Two cables enter our motor from above, and they need a cover that also takes a careless 50 N tug or push. Measure from the cover's front edge and up from the motor's flat top.

- Cables: 6.5 mm across, side by side at 3.7 mm each way from the middle, 4.2 mm up, leaving forward.
- A metal sleeve is crimped on both, 15.8 wide, 8.4 high and 3 long, lying from 6.4 to 9.4 mm. Your part must hold it both ways.
- A rubber grommet, 16.6 mm wide, lies just in front of the sleeve from 2.6 mm. It is 12.7 mm tall when free, with 0.5 of that below the motor's top, and must end up squeezed by 1.3.
- Behind the sleeve, ten thin wires need room for slack, back to 27 mm.
- Four M2.5 × 8 pan-head screws, heads 5 mm across, at 6.5 and 22.5 mm, 13.3 to each side. They need about 3 mm of thread.

Room: 40 wide, 38 long, 15 high. Indoors, on a warm motor. 20,000 a year.

The hood needs stiff walls, internal stops and screw seats in one piece, so I mould it in PA6 with 30% glass. Everything opens straight up or down, so the mould needs no side cores.

It is 32 mm long, 35 wide and 13.2 high, with a roof 1.8 mm thick. That puts the roof's inside at 11.4 mm, which squeezes the grommet by the 1.3 mm asked.

The mouth is 14.6 mm wide and 7.8 high. The cables pass, but the sleeve, at 15.8 by 8.4, can't, so a pull ends on the front wall through the grommet. A 1.2 mm bulkhead at 9.6 mm, with the same opening, stops the sleeve when a cable is pushed in.

An 8 mm screw can't reach through the full height. Its head sits in a pocket 6.5 mm wide, sunk to 4.8 mm above the motor, which leaves 3.2 mm of thread. Below each seat the plastic is cored out round a 5.8 mm boss, to avoid thick lumps. The upper sides and back slope in over the wires.

The part in build123d (millimetres):

```python
"""Cable hood."""

from math import radians, tan
from build123d import *

DRAFT_IN = 3
HOOD_AT = 70
HOOD_L, HOOD_W, HOOD_H = 32, 35, 13.2
HOOD_SKIRT = 4.8
HOOD_TOP_W = 19.4
HOOD_TOP_L = 25  # front of the base to the back of the top
HOOD_LEAN = 4  # degrees, front face
HOOD_DRAFT = 1.5
HOOD_R = 0.4
HOOD_WALL = 1.8
HOOD_SCREWS_AT = (76.5, 92.5)
HOOD_SCREW_Y = 13.3
HOOD_HOLE = 3.1
HOOD_BOSS = 5.8
POCKET_W = 6.5
POCKET_WALL = 1.4
CABLE_D = 6.5
CABLE_Z = 4.2
MOUTH_W, MOUTH_H = 14.6, 7.8
GROMMET_X = 2.6  # from the hood's front
GROMMET_T = 3.8
CRIMP_X = GROMMET_X + GROMMET_T  # a sleeve crimped on both jackets, too large for the mouth, takes pull and twist
CRIMP_L = 3
BULKHEAD_X, BULKHEAD = CRIMP_X + CRIMP_L + 0.2, 1.2  # stops the sleeve against a push
UP = (Align.CENTER, Align.CENTER, Align.MIN)


def rise(run, angle):
    return run * tan(radians(angle))


def hood_body(wall=0):
    """The hood's outside, or with wall its inside: x runs back from its front, z up from the motor."""
    half, skirt, top = HOOD_W / 2 - wall, HOOD_SKIRT - wall / 2, HOOD_H - wall
    lean, front = rise(skirt, HOOD_DRAFT), GROMMET_X - rise(top, HOOD_DRAFT) if wall else 0
    with BuildPart() as body:
        with BuildSketch(Plane.YZ):
            side = [(half, 0), (half - lean, skirt), (HOOD_TOP_W / 2 - wall / 2, top)]
            Polygon(*side, *[(-y, z) for y, z in side[::-1]], align=None)
        extrude(amount=HOOD_L)
        with BuildSketch(Plane.XZ):
            Polygon((front, 0), (HOOD_L - wall, 0), (HOOD_L - wall - lean, skirt), (HOOD_TOP_L - wall / 2, top), (GROMMET_X if wall else rise(top, HOOD_LEAN), top), align=None)
        extrude(amount=HOOD_W, both=True, mode=Mode.INTERSECT)
    return body.part


HOOD_POINTS = [(x - HOOD_AT, side * HOOD_SCREW_Y) for x in HOOD_SCREWS_AT for side in (-1, 1)]


def hood_shell():
    with BuildPart() as shell:
        add(hood_body())
        fillet([e for e in shell.edges() if e.center().Z > 0], HOOD_R)
        with BuildSketch(Plane.XY.offset(HOOD_H)):
            with Locations([(x, y * (1 + POCKET_W / 2 / HOOD_SCREW_Y)) for x, y in HOOD_POINTS]):
                SlotCenterToCenter(POCKET_W, POCKET_W, rotation=90)
        extrude(amount=HOOD_SKIRT - HOOD_H, taper=HOOD_DRAFT / 2, mode=Mode.SUBTRACT)
    return shell.part


def hood_mouth():
    with BuildSketch() as mouth:
        Trapezoid(MOUTH_W + 2 * rise(CABLE_Z, DRAFT_IN), MOUTH_H, 90 - DRAFT_IN, align=(Align.CENTER, Align.MIN))
        fillet(mouth.vertices().group_by(Axis.Y)[-1], CABLE_D / 2)
    return mouth.sketch


between = HOOD_SCREWS_AT[1] - HOOD_SCREWS_AT[0] - POCKET_W - 2 * POCKET_WALL
roof = HOOD_H - HOOD_WALL
with BuildPart() as hood:
    add(hood_shell())
    with BuildPart(mode=Mode.SUBTRACT) as room:
        with BuildSketch() as plan:
            Rectangle(HOOD_L, 2 * (HOOD_SCREW_Y - POCKET_WALL) - POCKET_W, align=(Align.MIN, Align.CENTER))
            with Locations((sum(HOOD_SCREWS_AT) / 2 - HOOD_AT, 0)):
                Rectangle(between, HOOD_W)
            with Locations((HOOD_POINTS[-1][0] + POCKET_W / 2 + POCKET_WALL, 0)):
                Rectangle(between, HOOD_W, align=(Align.MIN, Align.CENTER))
            fillet(plan.vertices(), 1)
        extrude(amount=HOOD_H)
        draft(room.faces().filter_by(lambda f: abs(f.normal_at().Z) < 0.5), Plane.XY, HOOD_DRAFT / 2)
        with BuildPart():  # cored out under the screws' seats, round their bosses
            Box(HOOD_L, HOOD_W, HOOD_SKIRT - HOOD_WALL, align=(Align.MIN, Align.CENTER, Align.MIN))
            with Locations(HOOD_POINTS):
                Cone(HOOD_BOSS / 2, HOOD_BOSS / 2 + rise(HOOD_SKIRT, HOOD_DRAFT), HOOD_SKIRT, align=UP, mode=Mode.SUBTRACT)
        add(hood_body(HOOD_WALL), mode=Mode.INTERSECT)
    with BuildSketch(Plane.XY.offset(roof + HOOD_WALL / 2)):
        with Locations((BULKHEAD_X + BULKHEAD / 2, 0)):
            Rectangle(BULKHEAD + rise(roof, HOOD_DRAFT / 2), 2 * HOOD_SCREW_Y - POCKET_W - POCKET_WALL)
    extrude(amount=HOOD_SKIRT - HOOD_WALL - roof - HOOD_WALL / 2, taper=HOOD_DRAFT / 2)
    extrude(Plane.YZ * hood_mouth(), BULKHEAD_X + 2 * BULKHEAD, mode=Mode.SUBTRACT)
    with Locations(HOOD_POINTS):
        Cone(HOOD_HOLE / 2 + rise(HOOD_SKIRT, HOOD_DRAFT), HOOD_HOLE / 2, HOOD_SKIRT, align=UP, mode=Mode.SUBTRACT)

result = hood.part
```
